We need the outermost rib of a small wing's outer panel. It keeps two 0.9 mm plastic skins at their right distance and ties the spar to the web that backs the aileron's hinge. Air loads on it are light.

Using y aft from the wing's root leading edge and z up from the chord plane, the spar's rear face is at y = 137 and the hinge web's front face at y = 210.5. The skins' inner faces lie at z = 14.7 and −3.4 at the front, and at 9.4 and −1.7 at the back; the upper one is curved.

Two foam stringers, each 2 mm thick and as deep as the wing, must run through unbroken at y = 159 and 185. They are put in from above, after the rib is already standing on the lower skin. One rib per side, 120 a year.

With light loads and four bonded edges, rigid foam is enough, laser-cut from sheet. At 4 mm thick it stands up by itself during bonding and gives each skin a usable glue line.

The outline fills the space between spar and hinge web: 73.5 mm long, 18 mm high at the front and 11 at the back. The upper edge is an arc through three points of the skin, and the lower edge is straight.

The stringers decide the rest. Since they come from above, the rib has two slots open at the top, 2.3 mm wide for the 2 mm stringers. They reach down to about mid-height, and each stringer has the matching slot from below. Both pieces thus cross in one plane, neither is cut through, and the joint holds the stringer upright while the upper skin goes on. An 8 mm hole lies ahead of the first slot.

CAD program (build123d, mm):

```python
"""Outer rib C."""

import math
from build123d import *

FIT = 0.15
TE, TE_HALF = 265, 1.2  # straight trailing edge and half its thickness
WING_SHAPE = {1: (0.15, 0.24, 0.155, 0.22), -1: (0.11, 0.013, 0.057, 0.019)}  # flat-bottomed 10% section
JOINT_X, JOINT_LE = 720, 17  # panel joint, and how far the leading edge has swept back there
OUTER_END = 870
OUTER_SWEEP = (46, 40)  # straight and cubic part of the leading edge's sweep
SKIN = {"centre": 1.0, "outer": 0.9}
SPAR_Y, SPAR_TIP_Y = 90, 145
SPAR_SWEEP = math.degrees(math.atan2(SPAR_TIP_Y - SPAR_Y, OUTER_END))
SPARS = {"centre": (10, 2, -706, 706), "outer": (8, 1.5, 14, 858)}  # width, cap thickness, from, to
STRINGER_T = 2
STRINGERS = {"centre": {key: (y, 0, 11.5, 700) for key, y in zip("ABCDE", (55, 129, 161, 195, 230))},
             "outer": {"A": (57, 4.7, 18, 858), "B": (127, 1.7, 18, 560), "C": (159, 0, 18, 858), "D": (185, 0, 18, 858)}}  # y at the root, sweep, from, to
RIB_T, RIB_HOLE = 4, 8
OUTER_RIBS = (230, 460, 680)
CABLE_Y, CABLE_Z = 150, 6
HOSE_WAY = 110
HINGE_Y = 215
HINGE_GAP = 0.5
CLOSING_T = 4
CUT = Mode.SUBTRACT
HERE = Location()


def about(middle, size):
    return middle - size / 2, middle + size / 2


def block(x, y, z, mode=Mode.ADD, at=HERE):
    """A box between three pairs of limits."""
    (x0, x1), (y0, y1), (z0, z1) = sorted(x), sorted(y), sorted(z)
    add(Solid.make_box(x1 - x0, y1 - y0, z1 - z0, Plane((x0, y0, z0))).moved(at), mode=mode)


class Foil:
    """An aerofoil across x, from leading edge le to trailing edge te. hinge: (y, height above, height below) that it is scaled to meet."""

    def __init__(self, le, te, shape, blunt, hinge=None, most=2.0, rise=0):
        self.le, self.te, self.shape, self.blunt, self.rise, self.scale = le, te, shape, blunt, rise, {1: 1, -1: 1}
        if hinge:
            y, *heights = hinge
            edge = blunt * (y - le) / (te - le)
            self.scale = {side: min((h - edge) / (self.height(y, side) - edge), most) if le < y else most for side, h in zip((1, -1), heights)}

    def height(self, y, side, inset=0):
        u = max((y - self.le) / (self.te - self.le), 0)
        a, b, c, d = self.shape[side]
        bulge = math.sqrt(u) * (1 - u) * (a * (1 - u) ** 3 + 3 * b * u * (1 - u) ** 2 + 3 * c * u * u * (1 - u) + d * u ** 3)
        return self.scale[side] * (self.te - self.le) * bulge + self.blunt * u - (inset * math.hypot(1, self.slope(y, side)) if inset else 0)

    def slope(self, y, side):
        return (self.height(y + 0.01, side) - self.height(y - 0.01, side)) / 0.02

    def points(self, x, side, inset, end, nose):
        first, last = self.le + nose, end or self.te
        ys = [first + (last - first) * (k / 12) ** 2 for k in range(1, 13)]
        return [Vector(x, first, self.rise), *(Vector(x, y, self.rise + side * self.height(y, side, inset)) for y in ys)]

    def face(self, x, inset=0, end=None, nose=2):
        """The whole section, or the room that lies inset within it, back to y = end."""
        upper, lower = (self.points(x, side, inset, end, nose * inset) for side in (1, -1))
        line = upper[::-1] + lower[1:]
        return Face(Wire([Edge.make_spline(line, parameters=list(range(len(line)))), Edge.make_line(line[-1], line[0])]))

    def half(self, x, side, inset, past):
        """One side's section, run on with draft past the chord plane."""
        line = self.points(x, side, inset, self.te - 1.2 * inset, 1.1 * inset)
        a, b = line[0], line[-1]
        rim = Wire.make_polygon([b, (x, b.Y + past / 10, -side * past), (x, a.Y - past / 10, -side * past), a], close=False)
        return Face(Wire([Edge.make_spline(line, parameters=list(range(len(line)))), *rim.edges()]))


def centre_foil(x):
    return Foil(JOINT_LE * (x / JOINT_X) ** 2, TE, WING_SHAPE, TE_HALF)


HINGE_TOP, HINGE_BOTTOM = (centre_foil(JOINT_X).height(HINGE_Y, side) for side in (1, -1))


def outer_foil(x):
    t = x / OUTER_END
    return Foil(JOINT_LE + OUTER_SWEEP[0] * t + OUTER_SWEEP[1] * t ** 3, TE, WING_SHAPE, TE_HALF, (HINGE_Y, HINGE_TOP, HINGE_BOTTOM))


FOILS = {"centre": centre_foil, "outer": outer_foil}


def rib_ends(panel, x):
    """Front and back of the rib behind the spar at x."""
    sweep = math.radians(SPAR_SWEEP) * (panel == "outer")
    return SPAR_Y + x * math.tan(sweep) + SPARS[panel][0] / 2 / math.cos(sweep), STRINGERS["centre"]["E"][0] - STRINGER_T / 2 - FIT if panel == "centre" else HINGE_Y - HINGE_GAP - CLOSING_T


def halving(panel, key, x):
    """y and z of the halving joint between a stringer and the rib at x, if the two cross."""
    y, sweep, start, end = STRINGERS[panel][key]
    y += x * math.tan(math.radians(sweep))
    (front, back), foil = rib_ends(panel, x), FOILS[panel](x)
    return [(y, (foil.height(y, 1) - foil.height(y, -1)) / 2)] if start < x < end and front < y < back else []


panel = "outer"
x = OUTER_RIBS[2]

foil, (front, back) = FOILS[panel](x), rib_ends(panel, x)
upper = [(y, foil.height(y, 1, SKIN[panel])) for y in (front, (front + back) / 2, back)]
lower = [(y, -foil.height(y, -1, SKIN[panel])) for y in (back, front)]
with BuildPart() as part:
    with BuildSketch(Plane.YZ):
        with BuildLine():
            ThreePointArc(*upper)
            Polyline(upper[2], *lower, upper[0])
        make_face()
        with Locations((CABLE_Y, CABLE_Z), *[(HOSE_WAY, CABLE_Z)] * (panel == "centre")):
            Circle(RIB_HOLE / 2, mode=CUT)
    extrude(amount=RIB_T / 2, both=True)
    for key in STRINGERS[panel]:
        for y, z in halving(panel, key, x):
            block((-5, 5), about(y, STRINGER_T + 2 * FIT), (z - FIT, 25), CUT)

result = part.part
```
